Wanted: the floor of a servo gearbox, 100,000 a year. It is greased, and dry inside seals. z is from the servo's underside, x from the body's middle toward the motor.

- Case pocket: 37.7 x 17.5 mm, floor at z 22.7. The top cover lands on the deck at z 26.8; its mouth, 16.5 mm wide with a 9.05 mm radius round the output, must be centred. Between cover and case lies a 0.9 mm gasket, with the deck's rim as the inner wall of its groove, z 26.1 to 26.8.
- Four 2 mm case screws, x ±17.8, y ±7.7, pass the deck's corners and enter bosses of 2 mm radius in the cover.
- Output, x -10: a 6 mm bore bearing, z 27.1 to 29.6, loaded sideways with up to 295 N. Round it turns an 11.8 mm hub, and from z 28.5 a 17.6 mm gear. Below z 22.7 hangs a 12 mm potentiometer with 11 mm flats, 4.5 mm thick; its 5 mm collar stands 1 mm into the deck, and its 3.2 mm shaft passes up.
- Middle pin, x 1.25: a 4.5 mm bush. A 15.7 mm wheel turns at z 25.1 to 26.1.
- Motor, x 10.25: face at z 22.7 with a 6 mm centring boss 1 mm high, M1.6 screws at y ±5.6, a 3.5 mm pinion up to z 26.6 driving that wheel.
- Directly above the pinion a 2 mm pin needs a foot, inside a rotating hat of 8 mm bore with its roof at z 31.0. A pinion's lower end rests on that foot at z 30.7. The foot takes up to 30 N sideways. The hat carries a 15.1 mm wheel at z 26.55 to 28.05.
- Both pins' upper ends enter bushes in the cover, at the earliest 1.6 mm before it lands.

The deck locates the output, the motor and both pins, so their seats belong in one moulding. PA6-GF30 is strong enough: the bearing's post is 5.99 mm across with a 3.5 mm hole, and 295 N at 1.25 mm above its shoulder gives about 20 MPa there. Ribs of 1.5 mm brace the post's foot without a thick lump of plastic.

The floor is 2.0 mm thick. Over the motor pinion stands a hood, 7.4 mm outside and 4.6 mm inside, open toward the driven wheel. On its roof a 4.4 mm post takes the upper pin in a press hole 1.7 mm deep. Hood and post both fit inside the hat, and the post ends at z 30.7.

The rim backs the gasket except for 4 mm on each side at x 1.25. There the 15.7 mm wheel and its clearance would leave a wall under 0.6 mm, too thin to fill. The gasket has no inner wall at these two gaps and spans them, held only by the squeeze between cover and case, from 0.9 to 0.7 mm.

A spigot round the output and two at the motor end are a push fit in the cover's mouth. The motor-end ones are taller, 2.4 mm against 1.3, and catch the cover before the pins do.

Underneath, a 3 mm fence with flats grips and keys the potentiometer, beside a boss for its retaining screw.

The model, in CadQuery:

```python
"""Gear deck. Its spigots centre the top cover on the bearing's post and the pins, and the cover's rim clamps it in the case."""

import math
import cadquery as cq

LENGTH = 40.7
WIDTH = 20.5
TOP_SEAM_Z = 26.8
DRAFT, EDGE_R, LEAD_IN = 0.5, 0.2, 0.3
BREAK = 0.1
SCREW_X, SCREW_Y, SCREW_BOSS_R = 17.8, 7.7, 2.0  # four case screws
CORNERS = [(sx * SCREW_X, sy * SCREW_Y) for sx in (-1, 1) for sy in (-1, 1)]
SHIFT = 0.4  # of each pinion; the first mesh is spread by half a module, to the centres of the next two
MESH_1 = (0.3, 9, 50, 0.5 - SHIFT)
MESH_2 = (0.3, 11, 49, -SHIFT)
MESH_4 = (0.5, 11, 34, -SHIFT)
OUTPUT_X = -10.0
MIDDLE_X = OUTPUT_X + MESH_4[0] * (MESH_4[1] + MESH_4[2]) / 2
MOTOR_X = MIDDLE_X + MESH_2[0] * (MESH_2[1] + MESH_2[2]) / 2  # the far pin stands over the motor
WHEEL_1_T = 1.0
WHEEL_2_T = 1.5
OUTPUT_T = 3.9
WHEEL_GAP = 0.45
THRUST = 0.3  # a stub stands this far out of its wheel and takes the end thrust
GEAR_1_Z = 24.8
WHEEL_1_Z = GEAR_1_Z + THRUST
WHEEL_2_Z = WHEEL_1_Z + WHEEL_1_T + WHEEL_GAP
GEAR_3_Z = WHEEL_2_Z + WHEEL_2_T + WHEEL_GAP  # the output's teeth start here too
WHEEL_3_Z = GEAR_3_Z + OUTPUT_T + WHEEL_GAP
HAT_ROOF = 1.4
HAT_TOP_Z = WHEEL_3_Z - WHEEL_GAP
PIN_D = 2.0
FOOT_BUSH = (4.5, 2.0)
BEARING_BORE = 6.0
BEARING_T = 2.5
SHOULDER_D = 6.8
OUTPUT_Z = 27.1
HUB_D = 11.8
RING_SLIP = 0.01
TOP_WALL = 2.0
GEAR_ROOM_R = 9.05
WEB_T = 1.5
PILOT_D = 1.6
CHANNEL_D = 2.4
POCKET_L = 37.7
POCKET_W = 17.5
DECK_Z, DECK_TOP_Z, DECK_PLAY, RIM_T = 22.7, 24.7, 0.08, 0.9
RIM_BREAK = 4.0  # where the first wheel leaves no wall that would fill; the gasket spans it
SPIGOT_PRESS = 0.01  # a side: the cover is a push fit on the deck's spigots
RING_H, RING_END_X = 1.3, -6.8  # the spigot round the output, concentric with its post
HORN_H, HORN_X, HORN_Y = 2.4, 13.0, 3.2  # two at the motor end, which catch the cover before the pins do
HOOD_D, HOOD_BORE, HOOD_ROOF_Z, HOOD_TOP_Z, POST_D = 7.4, 4.6, 28.0, 29.2, 4.4
POST_TOP_Z = HAT_TOP_Z - HAT_ROOF - THRUST
FAR_PIN_Z, FAR_PIN_PRESS, GEAR_CLEAR = 29.0, 0.015, 0.25  # the post takes 30 N of the far pin, the cover's bush the rest
POST_RIBS = (0, 60, 120)  # degrees
FENCE_T, FENCE_H, SEAT_PLAY = 1.0, 3.0, 0.05
MOTOR_BOSS = (6.0, 1.0)
MOTOR_SCREW_Y = 5.6
MOTOR_SCREW_D = 1.6
MOTOR_SCREW_HEAD = (3.2, 1.3)
MOTOR_SCREW_Z = 23.6
POT_D, POT_FLATS, POT_T, POT_COLLAR = 12.0, 11.0, 4.5, (5.0, 1.0)
POT_HOLE = 3.5
POT_SCREW_X = -2.8
POT_SCREW_L = 5
POT_BOSS_D = 4.2
POT_PRESS, POT_PROUD = 0.04, 0.05  # in its fence; and over the boss, on which the screw's head then seats


def level(z, x=0.0):
    return cq.Workplane("XY", origin=(x, 0, z))


def tip_radius(module, teeth, shift):
    return module * (teeth / 2 + 1 + shift)


def wheel_radius(mesh):
    return tip_radius(mesh[0], mesh[2], mesh[3])


def corner_pads(radius, reach=4.0):
    """A pad at each case screw: round about the screw, and running out past the corner of the case."""
    off = reach / 2
    return (
        cq.Sketch()
        .push([(x + math.copysign(off, x), y + math.copysign(off, y)) for x, y in CORNERS])
        .rect(2 * radius + reach, 2 * radius + reach)
        .reset()
        .vertices()
        .fillet(radius)
        .reset()
    )


def pot_outline(play=0.0):
    return cq.Sketch().circle(POT_D / 2 + play).rect(POT_FLATS + 2 * play, 2 * POT_D, mode="i")


def deck_bores():
    """The holes that enter the deck from below: for the clamp screw, the potentiometer and the motor."""
    slope = math.tan(math.radians(DRAFT))
    screw = level(DECK_Z - POT_T, POT_SCREW_X).circle(PILOT_D / 2).extrude(POT_SCREW_L + 2 * LEAD_IN, taper=DRAFT)
    height = OUTPUT_Z + BEARING_T - DECK_Z
    shaft = level(DECK_Z, OUTPUT_X).circle(POT_HOLE / 2 + height * slope).extrude(height, taper=DRAFT)
    collar = level(DECK_Z, OUTPUT_X).circle(POT_COLLAR[0] / 2 + SEAT_PLAY).extrude(POT_COLLAR[1] + BREAK)
    height = HOOD_ROOF_Z - DECK_Z
    pinion = level(DECK_Z, MOTOR_X).circle(HOOD_BORE / 2 + height * slope).extrude(height, taper=DRAFT)
    boss = level(DECK_Z, MOTOR_X).circle((MOTOR_BOSS[0] + SEAT_PLAY) / 2).extrude(MOTOR_BOSS[1] + BREAK)
    return screw.union(shaft).union(collar).union(pinion).union(boss)


deck_l, deck_w = POCKET_L - 2 * DECK_PLAY, POCKET_W - 2 * DECK_PLAY
well_1, well_2 = wheel_radius(MESH_1) + GEAR_CLEAR, wheel_radius(MESH_2) + GEAR_CLEAR

# tray, notched for the case screws
deck = level(DECK_Z).rect(deck_l, deck_w).extrude(TOP_SEAM_Z - DECK_Z, taper=DRAFT).edges("<Z").chamfer(LEAD_IN)
deck = deck.cut(level(DECK_Z).placeSketch(corner_pads(CHANNEL_D / 2)).extrude(TOP_SEAM_Z - DECK_Z, taper=-DRAFT))

# The spigots are a push fit in the mouth of the top cover: round about the output, square at the motor end,
# and clear of the screw bosses.
ring_x = -deck_l / 2 + BREAK
ring = (  # spigot round the output
    cq.Sketch()
    .push([(OUTPUT_X, 0)])
    .circle(GEAR_ROOM_R + SPIGOT_PRESS)
    .push([((ring_x + RING_END_X) / 2, 0)])
    .rect(RING_END_X - ring_x, deck_w - 2 * BREAK, mode="i")
)
deck = deck.union(level(TOP_SEAM_Z).placeSketch(ring).extrude(RING_H, taper=DRAFT)).edges(">Z").chamfer(LEAD_IN)
deck = deck.cut(level(TOP_SEAM_Z, OUTPUT_X).circle(HUB_D / 2 + 2 * GEAR_CLEAR).extrude(RING_H))

end_x = LENGTH / 2 - TOP_WALL + SPIGOT_PRESS
side_y = WIDTH / 2 - TOP_WALL + SPIGOT_PRESS
horns = (  # spigots at the motor end
    level(TOP_SEAM_Z)
    .pushPoints([((HORN_X + end_x) / 2, sy * (HORN_Y + side_y) / 2) for sy in (-1, 1)])
    .rect(end_x - HORN_X, side_y - HORN_Y)
    .extrude(HORN_H)
    .cut(level(TOP_SEAM_Z).placeSketch(corner_pads(SCREW_BOSS_R + BREAK)).extrude(HORN_H))
)
deck = deck.union(horns).edges(">Z").chamfer(LEAD_IN)

# post of the lower bearing, round the potentiometer's shaft
deck = deck.union(level(TOP_SEAM_Z, OUTPUT_X).circle(SHOULDER_D / 2).extrude(OUTPUT_Z - TOP_SEAM_Z))
deck = deck.union(level(OUTPUT_Z, OUTPUT_X).circle((BEARING_BORE - RING_SLIP) / 2).extrude(BEARING_T))
deck = deck.edges(">Z").chamfer(LEAD_IN)

well = (  # well for the first two wheels, inside the rim that backs the gasket
    cq.Sketch()
    .push([(MIDDLE_X, 0)])
    .circle(well_1)
    .rect(RIM_BREAK, WIDTH)
    .push([((MIDDLE_X + MOTOR_X) / 2, 0)])
    .rect(MOTOR_X - MIDDLE_X, deck_w - 2 * RIM_T)
    .push([(MOTOR_X, 0)])
    .circle(well_2)
    .clean()
)
deck = deck.cut(level(DECK_TOP_Z).placeSketch(well).extrude(POST_TOP_Z - DECK_TOP_Z, taper=-DRAFT))

pockets = (  # the post is braced by ribs, with pockets between them
    cq.Sketch()
    .push([(OUTPUT_X, 0)])
    .circle(HUB_D / 2 + GEAR_CLEAR)
    .circle(SHOULDER_D / 2 + EDGE_R, mode="s")
    .push([cq.Location(cq.Vector(OUTPUT_X, 0, 0), cq.Vector(0, 0, 1), angle) for angle in POST_RIBS])
    .rect(LENGTH, WEB_T, mode="s")
    .push([(MIDDLE_X, 0)])
    .circle(well_1 + WEB_T, mode="s")
)
deck = deck.cut(level(DECK_TOP_Z).placeSketch(pockets).extrude(TOP_SEAM_Z - DECK_TOP_Z))

hood = (  # hood over the motor pinion, open toward the first wheel
    cq.Sketch()
    .push([(MOTOR_X, 0)])
    .circle(HOOD_D / 2)
    .push([(MIDDLE_X, 0)])
    .rect(2 * well_1, WIDTH, mode="s")
)
deck = deck.union(level(DECK_TOP_Z).placeSketch(hood).extrude(HOOD_TOP_Z - DECK_TOP_Z, taper=DRAFT))
# post of the far pin
deck = deck.union(level(HOOD_ROOF_Z, MOTOR_X).circle(POST_D / 2).extrude(POST_TOP_Z - HOOD_ROOF_Z, taper=DRAFT))

fence = (  # fence that grips and keys the potentiometer
    level(DECK_Z, OUTPUT_X)
    .placeSketch(pot_outline(FENCE_T))
    .extrude(-FENCE_H)
    .cut(level(DECK_Z, OUTPUT_X).placeSketch(pot_outline(-POT_PRESS / 2)).extrude(-FENCE_H))
)
deck = deck.union(fence)
deck = deck.newObject(deck.faces("<Z").val().innerWires()[0].Edges()).chamfer(LEAD_IN)

pot_boss = (  # boss of the screw that keeps it there
    cq.Sketch()
    .push([(POT_SCREW_X, 0)])
    .circle(POT_BOSS_D / 2)
    .push([(OUTPUT_X, 0)])
    .rect(POT_FLATS + 2 * SEAT_PLAY, 2 * POT_D, mode="s")
)
deck = deck.union(level(DECK_Z).placeSketch(pot_boss).extrude(POT_PROUD - POT_T, taper=DRAFT))

deck = deck.cut(deck_bores())
deck = (  # press seats of the far pin and the foot bush
    deck.copyWorkplane(level(POST_TOP_Z))
    .pushPoints([(MOTOR_X, 0)])
    .cskHole(PIN_D - FAR_PIN_PRESS, PIN_D + 2 * EDGE_R, 90, POST_TOP_Z - FAR_PIN_Z)
    .copyWorkplane(level(DECK_TOP_Z))
    .pushPoints([(MIDDLE_X, 0)])
    .cskHole(FOOT_BUSH[0], FOOT_BUSH[0] + 2 * EDGE_R, 90, DECK_TOP_Z - DECK_Z)
)
deck = (
    deck.copyWorkplane(level(DECK_TOP_Z))
    .pushPoints([(MOTOR_X, -MOTOR_SCREW_Y), (MOTOR_X, MOTOR_SCREW_Y)])
    .cboreHole(
        MOTOR_SCREW_D + 2 * BREAK,
        MOTOR_SCREW_HEAD[0] + 2 * BREAK,
        DECK_TOP_Z - MOTOR_SCREW_Z,
        DECK_TOP_Z - DECK_Z,
    )
)

result = deck
```
